The output shaft of a small gearmotor leaves the gearbox through this bearing. Stations start at the mounting face and run into the gearbox.
- Shaft: 2.97 mm, up to 320 rpm both ways, greased once.
- Front plate: 0 to 0.8 mm, with a 4.0 mm hole countersunk at 90 degrees to 5.0 mm at the face.
- Customer's bracket: lies flat on the face and is centred by a 3.9 mm boss, 0.6 mm high.
- Output gear: 5.9 mm across, front face at 1.0 mm. It needs a thrust face with 0.05 mm of play.
- Sideways load: up to 100 N when a stall and a skid coincide.
- Pulling the wheel off presses the gear outward against this piece with up to 96 N.
- 500,000 a year, fixed for life in the plate.

One piece has to be bearing, bracket pilot and thrust face, and must not come out in either direction. I turn it from phosphor bronze, which runs well on steel and can still be riveted.

The 3.0 mm bore runs through boss, plate and head, 1.55 mm in all. At 100 N that gives 100 / (2.97 x 1.55) = 22 MPa, and only briefly. The plate alone would offer half the length.

A conical flange sits in the countersink, flush with the face, so the bracket lies flat. Inside, the end is riveted to a head 4.5 mm across and 0.15 thick. It ends at 0.95 mm and leaves the gear its 0.05 mm. When the wheel is pulled off, 96 N shears this head over 1.9 mm², about 51 MPa.

CAD program (build123d, mm):

```python
"""Output bush. Boss and countersunk flange outside, a riveted head inside on which the output gear bears."""

from build123d import *

PLATE_T = 0.8
BOSS_D, BOSS_H, BUSH_FLANGE_D = 3.9, 0.6, 5
BUSH_D = 3.98
BUSH_HEAD_D, BUSH_HEAD_T = 4.5, 0.15  # riveted inside, over a pilot that keeps the bore
LEAD_IN = 0.1
SHAFT_BORE = 3


def half_section(*points):
    """A closed outline of (radius, z) points, ready to revolve about Z."""
    with BuildSketch(Plane.XZ) as outline:
        Polygon(*points, align=None)
    return outline.sketch


riveted = True

bore, body = SHAFT_BORE / 2, BUSH_D / 2
head = [(body, PLATE_T), (BUSH_HEAD_D / 2, PLATE_T), (BUSH_HEAD_D / 2, PLATE_T + BUSH_HEAD_T), (bore, PLATE_T + BUSH_HEAD_T)]
end = PLATE_T + BUSH_HEAD_T * (BUSH_HEAD_D ** 2 - SHAFT_BORE ** 2) / (BUSH_D ** 2 - SHAFT_BORE ** 2)
stock, flange = [(body, end), (bore, end)], BUSH_FLANGE_D / 2
with BuildPart() as part:
    revolve(half_section((bore, -BOSS_H), (BOSS_D / 2, -BOSS_H), (BOSS_D / 2, 0), (flange - LEAD_IN, 0), (flange - LEAD_IN, LEAD_IN),
                         (body, flange - body), *(head if riveted else stock)), Axis.Z)

result = part.part
```
